A robotic mower drives itself onto its dock to charge. This part is one of the two poles that the dock's sprung prongs touch.

Datum: the axis of its fixing hole in the cover, and the cover's flat top.
- The prong comes from the front, 17 mm above the cover, a few millimetres up or down.
- A plastic rib on the cover, 12 mm wide and 21 mm high, has its front face 6.4 mm behind the axis and can support the part.
- An M4 thread must point down through the cover for the lead's terminal, without turning when its nut is tightened.
- Push from the prong: up to 32 N. Current: 2.4 A.
- Always in the open: rain, clippings, thousands of dockings.
- 40,000 a year.

The part needs an upright face for the prong and a flat foot for the fixing, so it is an angle bent from strip. I take phosphor bronze, which conducts and resists corrosion, with nickel plating to keep the touching face clean. At 40,000 a year it is blanked and formed in one tool.

The upright is 15 mm wide and 22 mm high, so the prong can land several millimetres high or low. Its back lies against the plastic rib, which takes the 32 N; the bend doesn't have to. That lets the strip be only 1 mm thick. Its section of 15 mm² carries 2.4 A at 0.16 A/mm².

The foot has a 4 mm hole for a self-clinching M4 stud, which can't turn under its nut. Makers of such studs ask for about 7 mm from the hole's axis to an edge. A strip only as wide as the rib, 12 mm, would leave 6 mm, and its edges could bulge as the stud is pressed in. So the foot's front and side edges lie 7.5 mm from the axis, and the whole strip is 15 mm wide; the upright stands 1.5 mm past the rib on each side. The inner bend radius is 2 mm, and the hole's edge is only 1.4 mm clear of the bend. Pierced in the flat strip, it would need about twice the thickness, 2 mm, to remain round, so the tool must pierce it after the bend is made.

The part in CadQuery (millimetres):

```python
"""Charge contact. An angle that stands on the cover; the dock's sprung prong butts against it."""

import cadquery as cq

CONTACT_HIGH = 22
CONTACT_BACK = 6.4
CONTACT_T = 1
CONTACT_BEND = 2
CONTACT_EDGE = 7.5  # from the stud's axis to the front and side edges, so that they don't bulge

t, r = CONTACT_T, CONTACT_BEND
angle = (
    cq.Workplane("XZ")
    .moveTo(CONTACT_EDGE, 0)
    .lineTo(r + t - CONTACT_BACK, 0)
    .tangentArcPoint((-CONTACT_BACK, r + t), relative=False)
    .lineTo(-CONTACT_BACK, CONTACT_HIGH)
    .lineTo(t - CONTACT_BACK, CONTACT_HIGH)
    .lineTo(t - CONTACT_BACK, r + t)
    .tangentArcPoint((r + t - CONTACT_BACK, t), relative=False)
    .lineTo(CONTACT_EDGE, t)
    .close()
    .extrude(CONTACT_EDGE, both=True)
    .faces("<Z")
    .workplane(origin=(0, 0, 0))
    .hole(4)  # for a self-clinching M4 stud
)

result = angle
```
